The contact housing on a bike battery's mount is open at the top after wiring, and we need a lid for it. Measure from the housing's front edge on the centreline, with x aft and z = 0 at its rim.

The housing is 48 long and 45 wide at its foot, slightly narrower at the rim. An insulating blade carrier stands in a slot at x = 1.5 to 4.5, flush with the rim, and only the lid keeps it from rising. Screws of 2.9 x 13 come up from below at (14, 0) and (39, ±16). They pass 3.2 holes in posts that end at z = –13, and their tips reach z = –3.

When the battery is docked, its hood leaves free space up to z = 2.8, out to y = ±22.5 and forward to x = 0.4. The battery must not rub on the lid.

It sees spray and knocks while the battery is off. Make 30,000 a year.

A flat lid with screws from above would show heads just where the hood passes with little room. The screws come from below, so the lid carries its own posts and its top stays plain.

I mould it in glass-filled nylon V0. The plate is 46.5 x 44.2 and 2.5 thick. That keeps 0.3 under the hood and about 0.4 at each side, and it lies over the blade carrier's top edge to shut it in.

The front edge stands at x = 1, which keeps 0.6 from the hood. The screws can shift 0.15 in their holes, so with an edge at x = 0.5, only 0.1 from the hood, the battery could strike the lid as it comes home. At x = 1 at least 0.45 is left after that shift, and the plate still covers the blade carrier.

Three posts hang 13 down and meet the housing's posts, so tightening the screws clamps post on post and doesn't bow the plate. Each post is 6 across at its tip with a 2.4 pilot, and the screw bites over 10 mm. The posts thicken slightly toward the plate, which lets them draw from the mould.

CAD program (build123d, mm):

```python
"""Cradle cover. The housing's front edge is at x = 318 and its rim at z = 19."""

from math import radians, tan
from build123d import *

UP = (Align.CENTER, Align.CENTER, Align.MIN)
DRAFT = 1
RIB_DRAFT = 0.6
WALL = 2.5
PILOT = 2.3
STEP_X = 318
CRADLE_X = (23, 366)
CRADLE_HALF = 22.5
HOUSING_Z = 19
COVER_SCREWS, COVER_POST_Z = [(332, 0), (357, -16), (357, 16)], 6


def slope(degrees):
    return tan(radians(degrees))


def cone(d, height, draft=DRAFT, mode=Mode.ADD):
    """A drafted pin or hole, d across at its foot."""
    Cone(d / 2, d / 2 - height * slope(draft), height, align=UP, mode=mode)


def sheet(length, width, thickness, corner=2, holes=()):
    """A flat piece with round corners; holes are (x, y, diameter)."""
    with BuildPart() as flat:
        with BuildSketch():
            RectangleRounded(length, width, corner)
            for x, y, d in holes:
                with Locations((x, y)):
                    Circle(d / 2, mode=Mode.SUBTRACT)
        extrude(amount=thickness)
    return flat.part


with BuildPart() as cover:
    with Locations(((STEP_X + 1 + CRADLE_X[1] - 0.5) / 2, 0, HOUSING_Z)):  # further back at the front, clear of the hood
        add(sheet(CRADLE_X[1] - STEP_X - 1.5, 2 * CRADLE_HALF - 0.8, WALL, 1))
    with Locations([(*p, COVER_POST_Z) for p in COVER_SCREWS]):
        cone(6, HOUSING_Z - COVER_POST_Z, -RIB_DRAFT)
        cone(PILOT + 0.1, HOUSING_Z - COVER_POST_Z, 0.5, Mode.SUBTRACT)

result = cover.part
```
